This is the upper of two pistons on one rod in a compact gripper. It works both ways at 6 bar over 9.4 mm and takes the stops for the whole rod. Datum: centre of its underside, Z up, mm.

- Bore: oval, 51 × 38.
- Rods: one above with its shoulder at Z 6, one below with its shoulder at Z 0. Both are 13.92 in diameter, bevelled to 13.32 at the shoulder's face, with 8.48 spigots 2.7 long, rounded 0.5 at the root. An M6 screw through them clamps the piston with 8,300 N.
- Lower stop: a rim 2.5 wide, 0.1 from the bore's wall, with its top at Z 1.5 when the piston lands.
- Upper stop: a 21 mm boss round the rod, meeting the piston at Z 6.
- A magnetic switch stands outside the bore at (±3.5, −23.5).
- No air may pass along the rod.

One per gripper, 1,000 a year.

The clamp decides the material. The upper shoulder rests on a ring of only about 41 mm² outside its seal, so 8,300 N gives 200 MPa. 7075-T6 bears that and stays light. The piston is milled from both sides and anodised.

It clears the bore by 0.15 mm all round and rides on a quad ring, squeezed by 12% in a 3.2 mm groove. The body is 9 mm high. Its lower edge is stepped 1.5 mm, so it sits on the rim while the middle reaches down inside it.

On top, a 22 mm dish, 3 mm deep, takes in the boss, so the stop costs no height. The 8.5 mm seat runs right through and centres both spigots. A small O-ring under the upper shoulder shuts the way along the rod. A 5 mm magnet sits at (2, −15), close to the wall that faces the switch.

The part in build123d (millimetres):

```python
"""Piston."""

from build123d import *

LEAD_IN = 0.3
BORE_L = 51
BORE_W = 38
PISTON_H, PISTON_PLAY, PISTON_DISH_D, PISTON_DISH = 9, 0.15, 22, 3
PISTON_STEP_H, PISTON_STEP_W = 1.5, 3.1  # the piston's edge is stepped to sit on the rim
QUAD_GLAND = 2.3
QUAD_GROOVE_W = 3.2
SPIGOT_SEAT = 8.5
SPIGOT_ROOT = 0.5
HUB_SEAT_D = 11.2
HUB_SEAT_H = 0.8
MAGNET_AT = (2, -15)
MAGNET_SEAT_D = 5.1
MAGNET_SEAT_H = 2.1
HUB_H = PISTON_H - PISTON_DISH
DOWN = (Align.CENTER, Align.CENTER, Align.MAX)


def on_top(points, z):
    return [Pos(x, y, z) for x, y in points]


def on_base(points, z=0):
    return [Pos(x, y, z) * Rot(180, 0, 0) for x, y in points]


def bored(d, depth, lead=0.0):
    Cylinder(d / 2, depth, align=DOWN, mode=Mode.SUBTRACT)
    if lead:
        Cone(d / 2, d / 2 + lead, lead, align=DOWN, mode=Mode.SUBTRACT)


def oval(inset=0.0, z=0.0):
    with BuildSketch(Plane.XY.offset(z)) as sketch:
        SlotOverall(BORE_L - 2 * inset, BORE_W - 2 * inset)
    return sketch.sketch


def piston_body():
    """The piston, but for its middle hole."""
    with BuildPart() as body:
        extrude(oval(PISTON_PLAY, PISTON_STEP_H), PISTON_H - PISTON_STEP_H)
        chamfer(body.edges().filter_by(Plane.XY), LEAD_IN)
        extrude(oval(PISTON_STEP_W), PISTON_STEP_H)
        with BuildSketch(Plane.XY.offset(PISTON_H / 2)):
            add(oval())
            add(oval(QUAD_GLAND), mode=Mode.SUBTRACT)
        extrude(amount=QUAD_GROOVE_W / 2, both=True, mode=Mode.SUBTRACT)
        with Locations((0, 0, PISTON_H)):
            bored(PISTON_DISH_D, PISTON_DISH, LEAD_IN)
        with Locations((0, 0, HUB_H)):
            bored(HUB_SEAT_D, HUB_SEAT_H)
        with Locations(*on_top([MAGNET_AT], PISTON_H)):
            bored(MAGNET_SEAT_D, MAGNET_SEAT_H)
    return body.part


with BuildPart() as piston:
    add(piston_body())
    with Locations(*on_base([(0, 0)])):
        bored(SPIGOT_SEAT, HUB_H, SPIGOT_ROOT)

result = piston.part
```
